- Carries the magnet rotor of a 750 W servo motor, drives a clamp coupling in front and turns an encoder magnet behind.
- Datum: the motor's mounting face. Distances run rearwards, in mm.
- Coupling: 19 bore, gripping the shaft's front end, which has to reach 35 ahead of the datum.
- Front bearing 6204, bore 20, from 2 to 16; fitted from the front.
- Rotor: bore 22, from 31 to 76; bonded, fitted from the rear.
- Rear bearing 6202, bore 15, from 85.3 to 96.3; fitted from the rear.
- Encoder hub: bore 8, stops at 97.5; its M3 set screw sits at 101.5. The hub has 7.5 of bore depth.
- 2.4 N m, peak 7.2; 4,500 rpm at most.
- 1,000 a year.

Everything behind the front bearing slides on from the rear, so the shaft steps down that way from a 26 mm collar. The collar fills the space between front bearing and rotor and stops both.

Torque hardly loads it: at 19 mm the peak gives 7,200 / 1,347 = 5.3 MPa. Plain C45 is enough. Stiffness and true running matter more, so the seats are ground in one holding after turning.

The rotor's seat is 21.96 mm, which leaves 0.04 mm for the adhesive. Over 45 mm of length the bond sees only about 0.2 MPa at the peak. The bearing seats are 0.01 mm over their bores for a light press.

The tail is 8 mm across and 7 mm long, with a shoulder that sets the encoder hub's position. A flat, 3.5 mm from the centre, takes the set screw, so that its burr can't jam the hub.

The part in build123d (millimetres):

```python
"""Motor shaft, along z, which points to the rear. The motor's mounting face, the datum, lies at z = 155."""

from build123d import *

TIGHT = 0.01  # a journal over its bearing's bore, k5, or a close slide under its H7 bore
BOND = 0.04  # play of a bonded seat
EDGE = 0.3
LEAD = 0.6
FRONT_BEARING = (20, 47, 14)
REAR_BEARING = (15, 35, 11)
MOTOR_FACE = 155
SHAFT_D = 19
SHAFT_L = 35
BODY_TO = 253
STATOR_FROM = 186
STACK = 45
ROTOR_BORE = 22
FRONT_AT = 157
FRONT_END = FRONT_AT + FRONT_BEARING[2]
WAVE_H = 1.7
REAR_AT = BODY_TO - WAVE_H - REAR_BEARING[2]
COLLAR_ON_SHAFT, TAIL_D, TAIL_FROM, TAIL_TO, FLAT_FROM, FLAT_AT = 26, 8, BODY_TO - 0.5, 259.5, 254, 3.5  # the hub's set screw bears on the flat
SHAFT_OUT = [(SHAFT_D - TIGHT, MOTOR_FACE - SHAFT_L, LEAD), (SHAFT_D - TIGHT, MOTOR_FACE + 0.5), (FRONT_BEARING[0] + TIGHT, MOTOR_FACE + 0.5, EDGE), (FRONT_BEARING[0] + TIGHT, FRONT_END),
             (COLLAR_ON_SHAFT, FRONT_END, EDGE), (COLLAR_ON_SHAFT, STATOR_FROM, EDGE), (ROTOR_BORE - BOND, STATOR_FROM), (ROTOR_BORE - BOND, STATOR_FROM + STACK + 1, LEAD), (SHAFT_D, STATOR_FROM + STACK + 1),
             (SHAFT_D, REAR_AT, EDGE), (REAR_BEARING[0] + TIGHT, REAR_AT), (REAR_BEARING[0] + TIGHT, TAIL_FROM, LEAD), (TAIL_D - TIGHT, TAIL_FROM), (TAIL_D - TIGHT, TAIL_TO, EDGE)]


def outline(outside, inside=None):
    """The closed half section (radius, z) of a turned piece, with its chamfers cut."""
    ring = outside + (inside or [(0, outside[0][1]), (0, outside[-1][1])])[::-1]
    points = []
    for before, here, after in zip(ring[-1:] + ring[:-1], ring, ring[1:] + ring[:1]):
        at = Vector(here[0] / 2, here[1])
        ends = [at + (Vector(p[0] / 2, p[1]) - at).normalized() * here[2] for p in (before, after)] if len(here) > 2 else [at]
        points += [(p.X, p.Y) for p in ends]
    return points


def section(outside, inside=None, grooves=(), inner_grooves=()):
    """The sketch that is revolved about z. A groove is (root diameter, from z, width)."""
    with BuildSketch(Plane.XZ) as half:
        Polygon(*outline(outside, inside), align=None)
        for root, z, width in grooves:
            with Locations((root / 2, z)):
                Rectangle(10, width, align=Align.MIN, mode=Mode.SUBTRACT)
        for root, z, width in inner_grooves:
            with Locations((0, z)):
                Rectangle(root / 2, width, align=Align.MIN, mode=Mode.SUBTRACT)
    return half.sketch


with BuildPart() as shaft:
    revolve(section(SHAFT_OUT), Axis.Z)
    with Locations((FLAT_AT, 0, FLAT_FROM)):
        Box(TAIL_D, TAIL_D, TAIL_TO - FLAT_FROM, align=(Align.MIN, Align.CENTER, Align.MIN), mode=Mode.SUBTRACT)

result = shaft.part
```
